- End wall of a drone's battery box, which also carries the box and its drawer. The same part must serve both ends.
- Datum: depth below the supporting tube's axis, and distance from the box's middle.
- Support: a band's flat face at 34 mm depth, with two M3 screws 105 mm out and 20 mm either side.
- Box wrapper: its flanges end 92.5 mm out; four rivets sit 67 mm either side, at depths of 46 and 72 mm.
- Drawer: a 130 mm rail, whose flat underside lies at 102.5 mm and reaches from 85.6 to 90.7 mm out. It slides along this wall.
- Two plugs, each 21 x 10.5 mm, pass 15 mm either side at 51 mm depth.
- A latch inside has two screws 12 mm either side at 94 mm. A finger must reach it 46 mm to one side, at 86 mm.
- Landing load: 150 N from half the box, 125 N of it on the rail.
- 800 a year.

The load comes in at the bottom and leaves at the top, so I fold a support at each edge of one plate. 5052-H32 sheet, 1.5 mm thick, is laser-cut and bent twice.

The upper ear is 72 mm wide and bends outward to the band. With 150 N at about 12 mm, its bend sees some 65 MPa. The lower ledge bends inward and is 130 mm long. It overlaps the drawer's rail by about 5 mm, and its ends taper over 10 mm to lead the rail on. Small reliefs beside both bends keep the sheet from tearing.

One 56 x 12.5 mm slot passes both plugs. The finger opening, 22 x 16 mm, appears on both sides of the middle, so the part fits either end; the spare one is a vent. The outline follows the wrapper, from 152 mm wide out to 176 mm. Tumbling takes the edge off the holes that fingers enter, and anodising follows.

The model, in build123d:

```python
"""Hood end. It hangs by its ear on a band, and carries the tub on its ledge."""

import functools
import math
from collections import namedtuple
from build123d import *

CLEAR = {3: 3.4, 4: 4.5, 5: 5.5}  # clearance holes by thread
BEAM = 60
HALF = BEAM / 2
CLAMP_FLOOR = 4
BAND_L, BAND_FIX_Y = 10, 20
BOX_L = 188
BOX_W = 176
BOX_BANDS = 210
END_T = 1.5
HOOD_TOP, HOOD_W, HOOD_SHOULDER, HOOD_LOW = HALF + CLAMP_FLOOR, 152, 83, 104  # from that depth the shoulder slopes out to the full width, at 45 degrees
EAR_W, END_RELIEF = 72, 1.5
RIVET_HOLE = 3.2
RIVET_IN = 9
HOOD_RIVETS_AT = (46, 72)
LEDGE_L = 130
LEDGE_W = 8.5
LEDGE_LEAD = (10, 3)
LATCH_LOW = 100
LATCH_FOOT = (9, 36, 12)
LATCH_SCREW_Y = 12
LATCH_HOLE = 3.2
FINGER_WAY = (22, 16, 4)
FINGER_AT = (46, 86)
PACK_BOARD = (182, 72, 1.6)
PACK_BOARD_AT = 44
POWER_SOCKET = (27, 21, 10.5)
PLUG_WAY = (56, 12.5, 2)
VENT_HOLE = 9.5
TURN = Rot(0, 0, 180)
SIDES = (-1, 1)


def clamp_bolts(along, across):
    return [(x, s * across) for x in along for s in SIDES]


Panel = namedtuple("Panel", "plane corners parent angle setback span")
Sheet = namedtuple("Sheet", "thickness radius panels")


def inset(corners, amounts):
    """A polygon with each side moved in by its own amount."""
    ways = [(b - a).normalized() for a, b in zip(corners, corners[1:] + corners[:1])]
    return [corner + (ways[k] * amounts[k - 1] - ways[k - 1] * amounts[k]) / ways[k - 1].cross(ways[k]).Z for k, corner in enumerate(corners)]


def sheet(sharp, thickness, radius, seam):
    """sharp: for each panel its parent, the parent's side that it is bent from, its sharp corners, and its sides that end at a seam."""
    planes = {name: Plane(c[0], x_dir=c[1] - c[0], z_dir=(c[1] - c[0]).cross(c[2] - c[1])) for name, (_, _, c, _) in sharp.items()}
    angles = {name: math.atan2(planes[parent].z_dir.dot(planes[name].y_dir), planes[parent].z_dir.dot(planes[name].z_dir)) if parent else 0 for name, (parent, *_) in sharp.items()}
    setbacks = {name: (radius + thickness / 2) * math.tan(abs(angle) / 2) for name, angle in angles.items()}
    panels = {}
    for name, (parent, side, corners, seams) in sharp.items():
        amounts = {0: setbacks[name], **dict.fromkeys(seams, seam), **{at: setbacks[child] for child, (on, at, *_) in sharp.items() if on == name}}
        flat, span = inset([planes[name].to_local_coords(corner) for corner in corners], [amounts.get(k, 0) for k in range(len(corners))]), None
        if parent:
            root = [planes[name].to_local_coords(planes[parent].from_local_coords((2 * panels[parent].corners)[k])).X for k in (side + 1, side)]
            span = max(flat[0].X, root[0]), min(flat[1].X, root[1])
        panels[name] = Panel(planes[name], flat, parent, math.degrees(angles[name]), setbacks[name], span)
    return Sheet(thickness, radius, panels)


def flap(sharp, parent, side, reach, short=(0, 0)):
    """A rectangular panel that is bent from that side of its parent, and ends short of the side's two corners."""
    a, b = (2 * sharp[parent][2])[side:side + 2]
    along = (b - a).normalized()
    a, b = a + along * short[0], b - along * short[1]
    return parent, side, [b, a, a + reach, b + reach], ()


def in_panel(layout, name, openings):
    """Those openings, each a place and its sizes, that lie in the panel: x, y and the sizes."""
    panel = layout.panels[name]
    xs, ys = [corner.X for corner in panel.corners], [corner.Y for corner in panel.corners]
    local = [(panel.plane.to_local_coords(Vector(at)), sizes) for at, *sizes in openings]
    return [(at.X, at.Y, *sizes) for at, sizes in local if abs(at.Z) < 2 * END_T and min(xs) < at.X < max(xs) and min(ys) < at.Y < max(ys)]


BOX_SOCKET_Z = -PACK_BOARD_AT - PACK_BOARD[2] - POWER_SOCKET[2] / 2
EAR_TIP = (BOX_BANDS + BAND_L) / 2
BOX_FIXINGS = clamp_bolts((-BOX_BANDS / 2, BOX_BANDS / 2), BAND_FIX_Y)
HOOD_FLARE = (BOX_W - HOOD_W) / 2
LATCH_AT = LATCH_LOW - LATCH_FOOT[2] / 2
BOX_ENDS = (Location(), TURN)


def on_ends(length, places):
    """Those places, y and depth, on both ends of a box of that length, with z out of the end."""
    return [end * Pos(length / 2, y, -depth) * Rot(0, 90, 0) for end in BOX_ENDS for y, depth in places]


HOOD_RIVETS = on_ends(BOX_L, [(s * (HOOD_W / 2 - RIVET_IN), depth) for s in SIDES for depth in HOOD_RIVETS_AT])
LATCH_HOLES = [(s * LATCH_SCREW_Y, -LATCH_AT) for s in SIDES]


@functools.cache
def end_sheet():
    x, ear, ledge, relief = (BOX_L - END_T) / 2, EAR_W / 2, LEDGE_L / 2, 2 * END_T + END_RELIEF
    side = [(ledge, HOOD_LOW - END_T / 2), (ledge, HOOD_LOW - relief), (ledge + END_RELIEF, HOOD_LOW - relief), (ledge + END_RELIEF, HOOD_LOW),
            (BOX_W / 2, HOOD_LOW), (BOX_W / 2, HOOD_SHOULDER + HOOD_FLARE), (HOOD_W / 2, HOOD_SHOULDER), (HOOD_W / 2, HOOD_TOP),
            (ear + END_RELIEF, HOOD_TOP), (ear + END_RELIEF, HOOD_TOP + relief), (ear, HOOD_TOP + relief), (ear, HOOD_TOP + END_T / 2)]
    outline = side + [(-y, depth) for y, depth in reversed(side)]
    sharp = {"plate": (None, None, [Vector(x, y, -depth) for y, depth in outline[-1:] + outline[:-1]], ())}
    sharp["ear"] = flap(sharp, "plate", len(side), Vector(EAR_TIP - x, 0))
    tip = BOX_L / 2 - LEDGE_W
    edge = [(x, -ledge), (tip + LEDGE_LEAD[1], -ledge), (tip, LEDGE_LEAD[0] - ledge)]
    outline = edge + [(along, -y) for along, y in reversed(edge)]
    sharp["ledge"] = "plate", 0, [Vector(along, y, END_T / 2 - HOOD_LOW) for along, y in outline[-1:] + outline[:-1]], ()
    return sheet(sharp, END_T, END_T, 0)


def end_holes(name):
    screws = [((BOX_L / 2, y, z), LATCH_HOLE) for y, z in LATCH_HOLES] + [((x, y, -HOOD_TOP), CLEAR[3]) for x, y in BOX_FIXINGS]
    return in_panel(end_sheet(), name, [(place.position, RIVET_HOLE) for place in HOOD_RIVETS] + screws)


def end_cutouts(name):
    fingers = [((BOX_L / 2, s * FINGER_AT[0], -FINGER_AT[1]), *FINGER_WAY) for s in SIDES]
    return in_panel(end_sheet(), name, [((BOX_L / 2, 0, BOX_SOCKET_Z), *PLUG_WAY), *fingers])


layout = end_sheet()
holes = end_holes
cells = lambda name: []
cutouts = end_cutouts

with BuildPart() as piece:
    for name, panel in layout.panels.items():
        with BuildSketch(panel.plane):
            Polygon(*[(corner.X, corner.Y) for corner in panel.corners], align=None)
            if cells(name):
                with Locations(*cells(name)):
                    RegularPolygon(VENT_HOLE / 2, 6, major_radius=False, rotation=30, mode=Mode.SUBTRACT)
            for x, y, d in holes(name):
                with Locations((x, y)):
                    Circle(d / 2, mode=Mode.SUBTRACT)
            for x, y, *sizes in cutouts(name):
                with Locations((x, y)):
                    RectangleRounded(*sizes, mode=Mode.SUBTRACT)
        extrude(amount=layout.thickness / 2, both=True)
        if panel.parent:
            up, root = math.copysign(1, panel.angle), panel.plane.location * Pos(panel.span[0], panel.setback)
            with BuildSketch(Plane(root * Rot(90, 0, 0))):
                Rectangle(panel.span[1] - panel.span[0], layout.thickness, align=(Align.MIN, Align.CENTER))
            centre = root * Pos(0, 0, up * (layout.radius + layout.thickness / 2))
            revolve(axis=Axis(centre.position, panel.plane.x_dir * -up), revolution_arc=abs(panel.angle))

result = piece.part
```
